Closes the cable room on one side of a robot's upper arm. Datum: the arm's lower joint axis, z up the arm, x to its back, y outward.

- Cable housing: flat rim at y = 101, with M4 threads at (x, z) = (0, 414), (-61.5, 367), (-56, 284), (-20, 212), (5, 160), (61, 160), (65, 212), (65, 284), (61.5, 367).
- Rim outline: round, radius about 69 about (0, 350); back edge near x = 70; front edge scooped, near x = -64 at z = 300 and x = -14 at z = 190; lower end near z = 150.
- A seal between the two is 0.8 mm thick when squeezed.
- Moving cables reach y = 115 within 53 mm of (0, 350).
- Nothing beyond y = 126.
- Indoors, IP40, visible, knocked now and then; must be earthed through its fixings.
- 3,000 a year.

A thin, curved, conductive shell at 3,000 a year suits pressure die casting in A380, then paint with the screw seats masked for the earth contact.

The wall is 2.5 mm. The outside carries on the arm's shape and bevels in to a crowned face at y = 121. That leaves its inside at y = 118.5 over (0, 350), falling to 115.8 at 53 mm from there, which clears the cables at 115 by 0.8 mm.

Nine M4 screws stand at most 83 mm apart, so the rim presses evenly on the seal. Each has 3 mm of metal under its head, but the bevel cuts into the outer edge of the seats: at the top screw the head overhangs by 1 mm and 0.3 mm is left beside the hole, so about six sevenths of the seat carry the head. The bevel leaves no wall outside the heads, so their pockets run out through the rim as D shapes, with draft, and the die forms them without slides. Bosses round the pockets join them to the shell. The rim is flat and stands on the squeezed seal at y = 101.8.

The model, in CadQuery:

```python
"""Far arm cover."""

import math
from itertools import pairwise
import cadquery as cq

ARM_LENGTH = 350
COVER_WALL = 2.5
DRAFT = math.tan(math.radians(1.5))
PRINT = 15  # a screw's boss and pocket run so far outward from it, past the rim
OVER = 6  # a boss is drawn from so far below the face that its screw goes into
GASKET = 0.8
CLEARANCE = 4.5
HEAD = 7  # ISO 4762
RIDGE_R = 200  # rounds the flats where their drafts meet
ARM_ROWS = [
    (14, -40, 71, 54, 43, 10, 42, 11, 2),
    (60, -39, 74, 54, 41, 12, 40, 11, 2),
    (76, -24, 74, 54, 38, 14, 39, 11, 2),
    (92, -17, 74, 55, 37, 15, 39, 11, 2),
    (110, -15, 74, 61, 41, 15, 44, 11, 2),
    (128, -14, 74, 77, 54, 15, 59, 11, 2),
    (148, -14, 74, 101, 77, 15, 83, 11, 2),
    (167, -15, 74, 112, 89, 15, 94, 11, 2),
    (190, -20, 74, 118, 96, 15, 98, 12, 3),
    (213, -31, 74, 120, 98, 14, 98, 12, 3),
    (236, -50, 74, 121, 98, 14, 98, 12, 3),
    (262, -61, 74, 121, 98, 14, 98, 12, 3),
    (300, -68, 74, 121, 98, 14, 98, 13, 3),
    (340, -73, 73, 121, 98, 14, 98, 14, 3),
    (ARM_LENGTH, -73, 73, 121, 98, 14, 98, 14, 3),
]
ARM_SEAM = 101
ARM_COVER_SPOTS = [(0, 414), (-61.5, 367), (-56, 284), (-20, 212), (5, 160), (61, 160), (65, 212), (65, 284), (61.5, 367)]
GRIP = 3 + GASKET  # thickness under the head
FAR = 600  # beyond every piece


def arcs_at(corners):
    """The arcs (start, middle, end) that round a polygon of corners (u, v, fillet)."""
    arcs = []
    for k, (u, v, fillet) in enumerate(corners):
        here = cq.Vector(u, v)
        back, ahead = ((cq.Vector(*other[:2]) - here).normalized() for other in (corners[k - 1], corners[(k + 1) % len(corners)]))
        half = math.acos(back.dot(ahead)) / 2
        run, rise = fillet / math.tan(half), fillet / math.sin(half) - fillet
        arcs.append([(p.x, p.y) for p in (here + back * run, here + (back + ahead).normalized() * rise, here + ahead * run)])
    return arcs


def even(rows, step):
    """Rows at even steps, on curves that pass through the given ones and never overshoot them."""
    rates = [[(q - p) / (b[0] - a[0]) for p, q in zip(a, b)] for a, b in pairwise(rows)]
    slopes = [rates[0], *([2 * p * q / (p + q) if p * q > 0 else 0 for p, q in zip(a, b)] for a, b in pairwise(rates)), rates[-1]]
    length = rows[-1][0] - rows[0][0]
    count, out = round(length / step), []
    for i in range(count + 1):
        place = rows[0][0] + length * i / count
        k = max(j for j in range(len(rows) - 1) if rows[j][0] <= place)
        h = rows[k + 1][0] - rows[k][0]
        t = (place - rows[k][0]) / h
        weights = (1 + 2 * t) * (1 - t) ** 2, t * t * (3 - 2 * t), t * (1 - t) ** 2 * h, t * t * (t - 1) * h
        out.append([sum(w * v for w, v in zip(weights, values)) for values in zip(rows[k], rows[k + 1], slopes[k], slopes[k + 1])])
    return out


def half_section(row, fillet):
    """The corners (across, y, fillet) on the +y side of a row's section: two flats, two bevels and a crowned flank."""
    _, low, high, half, low_flat, low_run, high_flat, high_run, crown = row
    flank = (high - high_run - low - low_run) / 2
    return [
        (low + DRAFT * low_flat, low_flat, fillet),
        (low + low_run, half - crown, fillet),
        (low + low_run + flank, half + crown / 2, flank**2 / (2.25 * crown)),
        (high - high_run, half - crown, fillet),
        (high - DRAFT * high_flat, high_flat, fillet),
    ]


def thinned(rows, wall):
    """The rows of the room that a wall leaves inside."""
    out = []
    for k, (place, low, high, half, low_flat, low_run, high_flat, high_run, crown) in enumerate(rows):
        a, b = rows[max(k - 1, 0)], rows[min(k + 1, len(rows) - 1)]
        at_low, at_high, at_side = (wall * math.hypot(1, (b[i] - a[i]) / (b[0] - a[0])) for i in (1, 2, 3))
        out.append((place, low + at_low, high - at_high, half - at_side, low_flat - 0.7 * at_side, low_run - 0.25 * wall, high_flat - 0.7 * at_side, high_run - 0.25 * wall, crown))
    return out


def section(row, fillet=5):
    """The closed wire of a row's section."""
    side = half_section(row, fillet)
    arcs = arcs_at([(row[1], 0, RIDGE_R), *side, (row[2], 0, RIDGE_R), *((a, -y, r) for a, y, r in reversed(side))])
    start, middle, end = arcs[0]
    wire = cq.Workplane("XY", origin=(0, 0, row[0])).moveTo(*start).threePointArc(middle, end)
    for start, middle, end in arcs[1:]:
        wire = wire.lineTo(*start).threePointArc(middle, end)
    return wire.close().val()


def arm_skin(wall=0):
    """The smooth arm, or with a wall the room in it; its far end closes in half a turn about Y."""
    sections = [section(row) for row in thinned(even(ARM_ROWS, 10), wall)]
    body = cq.Solid.makeLoft(sections)
    left = cq.Solid.makeBox(FAR, 2 * FAR, 2 * FAR, cq.Vector(-FAR, -FAR, -FAR))
    half = cq.Face.makeFromWires(sections[-1]).intersect(left).Faces()[0]
    end = cq.Solid.revolve(half, 180, cq.Vector(0, 0, ARM_LENGTH), cq.Vector(0, 1, ARM_LENGTH))
    return cq.Workplane(obj=body.fuse(end, tol=1e-3))


def seam_plane(height, x=0, z=0):
    """A workplane so far outward from the tapped face, with x and z as its axes."""
    return cq.Workplane("XZ", origin=(x, -ARM_SEAM - height, z))


def outside(height):
    return seam_plane(height).rect(2 * FAR, 2 * FAR).extrude(FAR)


def screw_slots(radius, floor, height=60):
    """For each screw, a drafted slot that runs from its spot to one beyond the rim."""
    spots = [cq.Vector(*at) for at in ARM_COVER_SPOTS]
    middle = sum(spots, cq.Vector()) * (1 / len(spots))
    top, slots = radius + DRAFT * height, []
    for k, at in enumerate(spots):
        out = (spots[(k + 1) % len(spots)] - spots[k - 1]).normalized().cross(cq.Vector(0, 0, 1))
        out = out * math.copysign(1, out.dot(at - middle))
        centre = at + out * (PRINT / 2)
        angle = math.degrees(math.atan2(out.y, out.x))
        slots.append(
            seam_plane(floor, centre.x, centre.y)
            .slot2D(PRINT + 2 * radius, 2 * radius, angle)
            .workplane(offset=height - floor)
            .slot2D(PRINT + 2 * top, 2 * top, angle)
            .loft(ruled=True)
        )
    return slots


# Inside the cover: the metal round each screw's pocket runs out into the rim
room = arm_skin(COVER_WALL).intersect(outside(-1), clean=False)
for boss in screw_slots(HEAD / 2 + 2.4, -OVER):
    room = room.cut(boss, clean=False)
room = room.solids().sort(lambda solid: solid.Volume()).last()

shell = arm_skin().intersect(outside(GASKET), clean=False).cut(room, clean=False)
for pocket in screw_slots((HEAD + 1.5) / 2, GRIP):
    shell = shell.cut(pocket, clean=False)
holes = seam_plane(-1).pushPoints(ARM_COVER_SPOTS).circle(CLEARANCE / 2).extrude(GRIP + 2)
shell = shell.cut(holes, clean=False)

# Drawn on the -y side; the far cover is its mirror image
result = shell.mirror("XZ")
```
